The arm's weight is balanced by compression springs in a steel can, which pull on a rod that leaves the can at the front. This part closes the rear.

The can's tube is 260 mm outside and 244 inside, cut square, of weldable mild steel. Use its rear edge and axis as datum. Inside the tube, the piston on the rod's rear end comes within 7.4 mm of that edge when the arm stands upright.

In service the part carries almost nothing and keeps dust out. During assembly, and whenever a pin is changed, a fitter has to push the rod forward against the springs and hold it there. He does this from the rear, on the axis, with an M20 x 1.5 jack screw that he takes out afterwards. The springs then push back with about 14 kN. The opening must be closable with a standard plug.

Quantity: 300 a year.

The jack screw decides this part: 14 kN acts on the centre of a disc held at its rim. I make it 16 mm thick, with a further 4 mm where it enters the tube, which leaves 3.4 mm to the piston. The tube's 8 mm wall is too thin to clamp the rim, so I take it as simply supported. A solid disc of 20 mm would see 3F/(2πt²) x (1.3 x ln(120/10) + 1) = 71 MPa at the middle. The threaded hole roughly doubles that, to about 140 MPa, which S235 carries.

The M20 x 1.5 thread runs through the full 20 mm, one diameter of engagement, and afterwards takes a taper plug.

The disc is turned from a slice of bar and welded to the tube. Its outside matches the tube's 260. A spigot of 241 mm, 1.5 mm clear all round, roughly centres it for welding, and a chamfer helps it in. The rear outer edge is rounded 12 mm.

The model, in CadQuery:

```python
"""Can end."""

import cadquery as cq

CAN_D = 260
CAN_WALL = 8
CAN_END_T = 16
CAN_END_R = 12
CAN_BORE = CAN_D - 2 * CAN_WALL

result = (
    cq.Workplane("XY", origin=(0, 0, -CAN_END_T))
    .circle(CAN_D / 2)
    .extrude(CAN_END_T)
    .faces("<Z")
    .edges()
    .fillet(CAN_END_R)
    .faces(">Z")
    .workplane()
    .circle(CAN_BORE / 2 - 1.5)
    .extrude(4)
    .faces(">Z")
    .edges()
    .chamfer(1)
    .faces(">Z")
    .workplane()
    .hole(20)  # a jack screw here holds the rod out while the pins go in or out
)
```
